The lower half of a toy robot's motor case holds two motors back to back, each with its gear train. Sizes count from the case's middle, on the motors' axis.

- All axes lie in the seam: motors and second gears at y = 0, first gears at y = -10.5, output gears at y = +10.5. Wheels are 17.1 mm across.
- Motors: 20.1 mm round with flats 15.1 mm apart, flats up and down, 25 mm long, front faces at x = ±27.2.
- Gear pins: 1.5 x 10 mm. Output journals: 2.2 mm at x = ±33, 7.2 mm at the end walls.
- The case goes between rails 88.2 mm apart. Nothing may hang lower than 13 mm below the axes.
- The lid is held from below by four 2.2 x 9.5 mm screws with 4.2 mm heads.
- Two 1.2 mm leads per motor run above the gears at y = -6.5 and must stay put while the lid goes on.

With every axis in the seam, the base is an open tray into which motors and gears are laid from above. It is 87.4 x 42 mm outside and 10.5 mm deep. With a 1.5 mm floor, the wheels clear it by 0.45 mm. The end walls are 2.3 mm thick, since the output journals run in them and the second gears' pins end in them.

Cross ribs carry half of the other seats: the motor's can and bosses, the gear pins and the small journals. The journals have 0.08 mm of play.

At four posts the screw heads sink into 4.8 mm wells, so nothing hangs out below. Sockets 4.2 mm wide on the seam side locate the lid.

Forks rise 11.4 mm above the seam at two places on each side. Their 1.1 mm slots pinch the 1.2 mm leads, one above the other, over the gears.

It is injection moulded in ABS. The core forms ribs and seats, the cavity the wells, and no side cores are needed.

The part in CadQuery (millimetres):

```python
"""Case base. Lower half of the motor case, drawn with its rim on z = 0 and its floor above."""

from math import radians, tan
import cadquery as cq

DRAFT = 0.55  # degrees; the ribs' faces lean by 0.09 mm over their 9 mm height
LEAD_IN = 0.4
MODULE = 0.5
PINION_Z = 9
WHEEL_Z = 33
CENTRES = MODULE * (PINION_Z + WHEEL_Z) / 2
GEAR_PIN_D = 1.5
GEAR_PIN_L = 10
FIRST_PIN_X, SECOND_PIN_X = 28.2, 32.9
HUB_D = 7.2
SPIGOT_D = 2.2
RUN_PLAY, JOURNAL_PLAY = 0.25, 0.08  # with all radial play taken up, the contact ratio falls from 1.30 to 1.17
CAN_D, CAN_FLATS, CAN_L, MOTOR_X = 20.1, 15.1, 25, 27.2
BOSS_D = 6.15
TAIL_D = 10
TAIL_L = 2
CASE_X, CASE_Y, CASE_H, WALL, END_WALL, CASE_DRAFT = 43.7, 21, 10.5, 1.5, 2.3, 1
DUCT_Y = -6.5
DUCT_W = 3.9
SEAT_PLAY = 0.15
FORK_W, FORK_FLOOR, FORK_TOP = 1.1, 8.9, 11.4
CRADLE_X, TAIL_RIB, NOSE_RIB, MID_RIB, THRUST_RIB = 11, (0.9, 2.1), (27.3, 29.4), (32.3, 33.9), (36.9, 39.1)
POST_X, POST_Y, WELL_D, SEAT_H = 20, 15.5, 4.8, 3
PEG_D = 4
PEG_H = 1.2
SCREW_HOLE = 2.4
SIDES = {"left": 1, "right": -1}


def turned(points):
    """A solid of revolution about Z from (radius, z) corners."""
    return cq.Workplane("XZ").polyline(points).close().revolve(360, (0, 0, 0), (0, 1, 0))


POSTS = [(x, y) for x in (POST_X, -POST_X) for y in (POST_Y, -POST_Y)]


def drafted(x0, x1, y0, y1, z0, z1, angle=CASE_DRAFT, radius=0):
    """A block with that outline at z0, which narrows toward z1."""
    outline = cq.Sketch().rect(abs(x1 - x0), y1 - y0)
    if radius:
        outline = outline.vertices().fillet(radius).reset()
    plane = cq.Plane(((x0 + x1) / 2, (y0 + y1) / 2, z0), (1, 0, 0), (0, 0, 1 if z1 > z0 else -1))
    return cq.Workplane(plane).placeSketch(outline).extrude(abs(z1 - z0), taper=angle)


def case_room():
    """The hollow of one half of the case, less its ribs and screw posts."""
    inner_x, inner_y, top = CASE_X - END_WALL, CASE_Y - WALL, CASE_H - WALL
    grow = top * tan(radians(DRAFT))
    ribs = [
        (*TAIL_RIB, -CAN_D / 2, CAN_D / 2),
        (CRADLE_X - 0.6, CRADLE_X + 0.6, -CASE_Y, CASE_Y),
        (*NOSE_RIB, -CASE_Y, CASE_Y),
        (*MID_RIB, DUCT_Y + DUCT_W / 2 + 0.5, CASE_Y),
        (*THRUST_RIB, -CASE_Y, DUCT_Y - DUCT_W / 2 - 0.5),
    ]
    room = drafted(-inner_x, inner_x, -inner_y, inner_y, 0, top, radius=1)
    for s in SIDES.values():
        for x0, x1, y0, y1 in ribs:
            room = room.cut(drafted(s * (x0 - grow), s * (x1 + grow), y0, y1, top, 0, DRAFT))
    r = WELL_D / 2 + 1.1
    tie = WELL_D / 2
    for x, y in POSTS:
        room = room.cut(cq.Workplane(obj=cq.Solid.makeCone(r, r + 0.15, CASE_H, cq.Vector(x, y, 0))))
        room = room.cut(drafted(x - tie, x + tie, *sorted((y, y * CASE_Y / POST_Y)), CASE_H, 0, DRAFT))
    return room


def bore(diameter, x, y, length):
    """A cylinder along +X from (x, y, 0)."""
    return cq.Workplane("YZ", origin=(x, y, 0)).circle(diameter / 2).extrude(length)


def case_seats():
    """What both halves close round: motors, gear pins and the output gears' journals."""
    tail_x = MOTOR_X - CAN_L
    flats = (
        cq.Workplane("YZ", origin=(tail_x, 0, 0))
        .rect(CAN_D + 1, CAN_FLATS + SEAT_PLAY)
        .extrude(CAN_L)
    )
    pin_d, pin_l = GEAR_PIN_D - 0.02, GEAR_PIN_L + 2 * SEAT_PLAY
    return (
        bore(CAN_D + SEAT_PLAY, tail_x, 0, CAN_L)
        .intersect(flats)
        .union(bore(BOSS_D, MOTOR_X, 0, NOSE_RIB[1] - MOTOR_X + 0.2))
        .union(bore(TAIL_D + SEAT_PLAY, tail_x - TAIL_L, 0, TAIL_L))
        .union(bore(pin_d, FIRST_PIN_X - SEAT_PLAY, -CENTRES, pin_l))
        .union(bore(pin_d, SECOND_PIN_X - SEAT_PLAY, 0, pin_l))
        .union(bore(SPIGOT_D + JOURNAL_PLAY, MID_RIB[0] - 0.2, CENTRES, 2))
        .union(bore(HUB_D + JOURNAL_PLAY, CASE_X - END_WALL - 0.2, CENTRES, END_WALL + 1))
        .mirror("YZ", union=True)
    )


base = (
    drafted(-CASE_X, CASE_X, -CASE_Y, CASE_Y, 0, CASE_H, radius=2.5)
    .faces(">Z")
    .edges()
    .fillet(2)
    .cut(case_room())
    .cut(case_seats())
)

well = turned([(0, 0), (PEG_D / 2 + 0.1, 0), (PEG_D / 2 + 0.1, PEG_H + 0.1), (SCREW_HOLE / 2, PEG_H + 0.1), (SCREW_HOLE / 2, SEAT_H),
               (WELL_D / 2, SEAT_H), (WELL_D / 2 + 0.15, CASE_H), (0, CASE_H)])
for x, y in POSTS:
    base = base.cut(well.translate((x, y, 0)))

# Forks rise into the lid's duct. The leads are pressed into them, one above the other, clear of the gears, before the lid goes on
reach = DUCT_W / 2 - RUN_PLAY
for s in SIDES.values():
    for x0, x1 in (NOSE_RIB, (CASE_X - END_WALL, CASE_X)):
        base = base.union(drafted(s * (x0 + SEAT_PLAY), s * (x1 - SEAT_PLAY), DUCT_Y - reach, DUCT_Y + reach, 0, -FORK_TOP))
flank = [(FORK_W / 2, -FORK_FLOOR), (FORK_W / 2, LEAD_IN - FORK_TOP), (FORK_W / 2 + LEAD_IN, -FORK_TOP)]
slot = (
    cq.Workplane("YZ", origin=(0, DUCT_Y, 0))
    .polyline(flank + [(-y, z) for y, z in reversed(flank)])
    .close()
    .extrude(CASE_X, both=True)
)

result = base.cut(slot)
```
